Two cross members carry a drone's tank and battery packs between its landing skids; this is one of them. Datum: its middle, y along its length.
- Each end sits in a socket of 16.3 bore, mouth at y = ±214, floor at ±254, with a horizontal M4 bolt at ±228.
- Braces are bolted on at y = ±152 by horizontal M4 bolts.
- A tray hangs below, on vertical M3 screws at y = ±62.
- The load rests on saddles for a round 16 mm member, centred at y = ±101. In a 3 g landing each saddle presses with up to 150 N. Assume that the braces do not help.
- A bent one is replaced in the field.
- Wet, with pond chemicals; 80 a year.

From saddle to socket mouth is 113 mm, so a hard landing bends the member with 150 x 0.113 = 17 N m, constant between the saddles. The weakest place is at the tray screws, as their vertical holes cut the top and bottom of the section.

A 16 x 1.5 mm tube in 6061-T6 keeps about 164 mm³ of section modulus there. The stress is 103 MPa, against a yield of 276. The holes for braces and end bolts are horizontal and lie in the neutral fibre, where they cost little.

A tube of 508 mm fills both sockets to the floor and leaves the saw no tolerance: if it is cut 1 mm too long, each end bolt's hole is 0.5 mm out of line, and the hole has only 0.2 mm of play. So the tube is 506 mm long, which leaves 1 mm of room at each end. It is sawn, then cross-drilled in a jig: 4.2 mm for the M4 bolts and 3.2 mm for the M3 screws. The pattern is the same from either end, so a spare goes in either way round, and it is held by bolts alone.

CAD program (FreeCAD, mm):

```python
"""Hanger. Built along z from one end: the brief's y = 0 is at z = HANGER_L / 2, and the program's y points up in the drone."""

import math
import FreeCAD as App
import Part
from FreeCAD import Vector

CLOSE_M3 = 3.2
CLOSE_M4 = 4.2


def polar(r, degrees):
    return r * math.cos(math.radians(degrees)), r * math.sin(math.radians(degrees))


def span(size, middle=0):
    return middle - size / 2, middle + size / 2


HANGER_D = 16
HANGER_WALL = 1.5
HANGER_SOCKET = (214, 254)
HANGER_ROOM = 1  # between each end and its socket's floor, for the saw's tolerance
HANGER_BOLT = 228
BRACE_FOOT = 152
TRAY_SCREWS = (-62, 62)


def rod(d, a, b):
    """A round boss or hole from a to b."""
    way = b - a
    return Part.makeCylinder(d / 2, way.Length, a, way)


def make_ring(outer, inner, height):
    return Part.makeCylinder(outer / 2, height).cut(Part.makeCylinder(inner / 2, height))


HANGER_L = 2 * (HANGER_SOCKET[1] - HANGER_ROOM)
HANGER_HOLES = [(z, angle, d, HANGER_D + 2) for y, angle, d in ((HANGER_BOLT, 180, CLOSE_M4), (BRACE_FOOT, 180, CLOSE_M4), (TRAY_SCREWS[1], 90, CLOSE_M3)) for z in span(2 * y, HANGER_L / 2)]
d = HANGER_D
wall = HANGER_WALL
length = HANGER_L
cross = HANGER_HOLES

tube = make_ring(d, d - 2 * wall, length)
for z, angle, hole, depth in cross:
    tube = tube.cut(rod(hole, Vector(*polar(depth / 2, angle), z), Vector(*polar(-depth / 2, angle), z)))

result = tube.removeSplitter()
Part.show(result)
```
